- Connects a crossbar of a drone's landing gear to a clamp on the leg.
- Datum: the centre of the clamp's M4 screw; z along the bar, away from the leg.
- Crossbar: aluminium tube, 18 mm outside. Its end lies at z = 18.5.
- Clamp: two flat ears, 6.05 mm apart and 24 mm wide along the leg, which reach 7 mm past the screw. The leg's surface is 10 mm from the screw on the other side.
- The bar stands 14.5 degrees off square to the leg, in the plane of the ears.
- Load: 500 N along the bar, either way, when a full aircraft lands at three times its weight.
- The tube's end should be closed against spray and mud.
- 2,000 a year.

One end must be flat for the ears, the other round for the tube, so I turn it from 6061-T6 bar and mill two flats. The tang is 6 mm thick, and the clamp's screw closes the ears' 0.05 mm of play.

The 14.5 degrees settle the lengths. A corner of the ears reaches 7 x cos 14.5 + 12 x sin 14.5 = 9.8 mm along the bar. The shoulder therefore begins at 13 mm and stays 3 mm clear. The nose ends 6 mm past the screw with its corners bevelled, which keeps it almost 3 mm off the leg.

A cup goes over the tube: bore 18.1 mm, 20 mm deep, outside 23 mm. The tube stops 0.5 mm short of the floor and the mouth has a 0.5 mm chamfer, which leaves 19 mm to glue. On 1,070 mm2 the glue carries 500 N at 0.5 MPa, and the tube isn't weakened by a hole. The floor of the cup is solid and shuts the tube.

At the screw hole about 54 mm2 of tang remains, so 500 N makes 9 MPa there, and 21 MPa in bearing on the screw.

The model, in build123d:

```python
"""Bar end."""

from collections import namedtuple
from build123d import *

Bore = namedtuple("Bore", "at way d depth kind", defaults=["through"])  # kind: through, blind, ream, tap, blind tap
PITCH = {3: 0.5, 4: 0.7, 5: 0.8, 6: 1, 10: 1, 16: 1.5}  # M10 and M16 are fine
CLEAR = {3: 3.4, 4: 4.5, 5: 5.5, 6: 6.6}
BAR_D = 18
TANG_T = 6
BAR_END_D, TANG_D, TANG_NOSE, TANG_NECK, BAR_END_LENGTH, BAR_END_STOP = 23, 14, 6, 13, 38, 18


def outline(points):
    """A sketch through (x, y) or (x, y, corner radius)."""
    turn = sum(a[0] * b[1] - b[0] * a[1] for a, b in zip(points, [*points[1:], points[0]]))
    with BuildSketch() as shape:
        Polygon(*[p[:2] for p in points[::1 if turn > 0 else -1]], align=None)
        for x, y, radius in (p for p in points if len(p) > 2):
            fillet(shape.vertices().sort_by_distance((x, y, 0))[0], radius)
    return shape.sketch


def turn_z(profile, mode=Mode.ADD):
    """Revolves (radius, z) about the z axis."""
    revolve(Plane.XZ * outline(profile), Axis.Z, mode=mode)


def slab(x, y, z, radius=0, about=Axis.Z, mode=Mode.ADD):
    """A box between two values of x, y and z, its edges along one axis rounded."""
    box = Solid.make_box(x[1] - x[0], y[1] - y[0], z[1] - z[0], Plane((x[0], y[0], z[0])))
    add(box.fillet(radius, box.edges().filter_by(about)) if radius else box, mode=mode)


def span(size, middle=0):
    return (middle - size / 2, middle + size / 2)


def drill(bores):
    """Cuts holes; a blind one ends in the drill's point, three pitches under its thread."""
    cutters = []
    for at, way, d, depth, kind in bores:
        steps = [(0, -0.5), (d / 2, -0.5), (d / 2, depth)]
        if kind == "blind tap":
            d, floor = d - PITCH[d], depth + 3 * PITCH[d]
            steps += [(d / 2, depth), (d / 2, floor)]
        steps.append((0, steps[-1][1] + (0.3 * d if "blind" in kind else 0)))
        section = Face(Wire.make_polygon([(r, 0, z) for r, z in steps]))
        cutters.append(Plane(at, z_dir=way) * Solid.revolve(section, 360, Axis.Z))
    add(cutters, mode=Mode.SUBTRACT)


BAR_END_OUTSIDE = [(TANG_D / 2 - 1.5, -TANG_NOSE), (TANG_D / 2, 1.5 - TANG_NOSE), (TANG_D / 2, TANG_NECK), (BAR_END_D / 2 - 2, TANG_NECK), (BAR_END_D / 2, TANG_NECK + 2), (BAR_END_D / 2, BAR_END_LENGTH)]
BAR_END_INSIDE = [(BAR_D / 2 + 0.5, BAR_END_LENGTH), (BAR_D / 2 + 0.05, BAR_END_LENGTH - 0.5), (BAR_D / 2 + 0.05, BAR_END_STOP)]
BAR_END_HOLE = Bore((0, TANG_T / 2, 0), (0, -1, 0), CLEAR[4], TANG_T + 1)

with BuildPart() as part:
    turn_z([(0, -TANG_NOSE), *BAR_END_OUTSIDE, *BAR_END_INSIDE, (0, BAR_END_STOP)])
    for y in ((TANG_T / 2, 20), (-20, -TANG_T / 2)):
        slab(span(30), y, (-TANG_NOSE, TANG_NECK), mode=Mode.SUBTRACT)
    drill([BAR_END_HOLE])

result = part.part
```
